- One of two legs of a V-shaped boom that carries a propeller ahead of a balloon module.
- Datum: the V's apex, measured along the strut.
- Front socket: 5.2 mm bore, from 14.7 to 32. Rear socket: the same bore, from 232.2 to 246.7. The rear fixing eye is at 254.2.
- Cross pins, 1.5 mm, upright: at 27 and 237.2. On one strut a sleeve with a test unit of about 65 g is pinned at 180.2.
- The strut is tied to a frame rod at 148.
- Load: about 40 g at the apex at 10 g, so 4 N on the two struts.
- A 433 MHz antenna runs close by; half its wavelength is 346 mm.
- Outdoors, -75 to +40 °C. Four a year.

The strut is a beam that overhangs its tie by 148 mm, and every gram counts at that distance. Drawn 7075 tube, 5 mm outside with a 1 mm wall, weighs about 8 g. At 231 mm it is well short of the antenna's half wave, so metal does no harm.

Its share of the load is 2 N, which makes 2 x 148 = 296 N·mm at the tie, or 28 MPa. At the middle pin hole the moment is about 205 N·mm, but the hole takes away half the section's strength: 38 MPa. The alloy yields at around 500.

Three 1.6 mm holes are drilled through in a jig, 12, 165.2 and 222.2 mm from the front end, so the pins also set the fittings' angles. Both struts get all three, so one piece serves either side. It is sawn, drilled and painted.

CAD program (FreeCAD, mm):

```python
"""Strut: z runs back from its front end, which lies 15 mm behind the V's apex, and x points up."""

import math

import FreeCAD as App
import Part
from FreeCAD import Vector

STRUT_D, STRUT_WALL = 5, 1
APEX, STRUT_ROOT = Vector(0, -322, -3), Vector(54, -74, 11)
STRUT_REACH = (STRUT_ROOT - APEX).Length
STRUT_PITCH = math.degrees(math.atan2(STRUT_ROOT.z - APEX.z, math.hypot(STRUT_ROOT.x, STRUT_ROOT.y - APEX.y)))
STRUT_START = 15
STRUT_SHORT = 8
APEX_SOCKET = 32
END_SOCKET = 22
STRUT_LEN = round(STRUT_REACH - STRUT_START - STRUT_SHORT)
PIN_HOLE = 1.6
PIN_INSET = 5
VANE_STATION = 158
PYLON_PIN = 22


def pin(start, way, d, length):
    """A cylinder from a point along a direction."""
    return Part.makeCylinder(d / 2, length, start, way)


def tube(d, wall, length):
    return Part.makeCylinder(d / 2, length).cut(Part.makeCylinder(d / 2 - wall, length))


PIN_STATIONS = (APEX_SOCKET - PIN_INSET, VANE_STATION / math.cos(math.radians(STRUT_PITCH)) + PYLON_PIN, STRUT_REACH - END_SOCKET + PIN_INSET)

part = tube(STRUT_D, STRUT_WALL, STRUT_LEN)
for station in PIN_STATIONS:
    part = part.cut(pin(Vector(-STRUT_D, 0, station - STRUT_START), Vector(1, 0, 0), PIN_HOLE, 2 * STRUT_D))

result = part
Part.show(result)
```
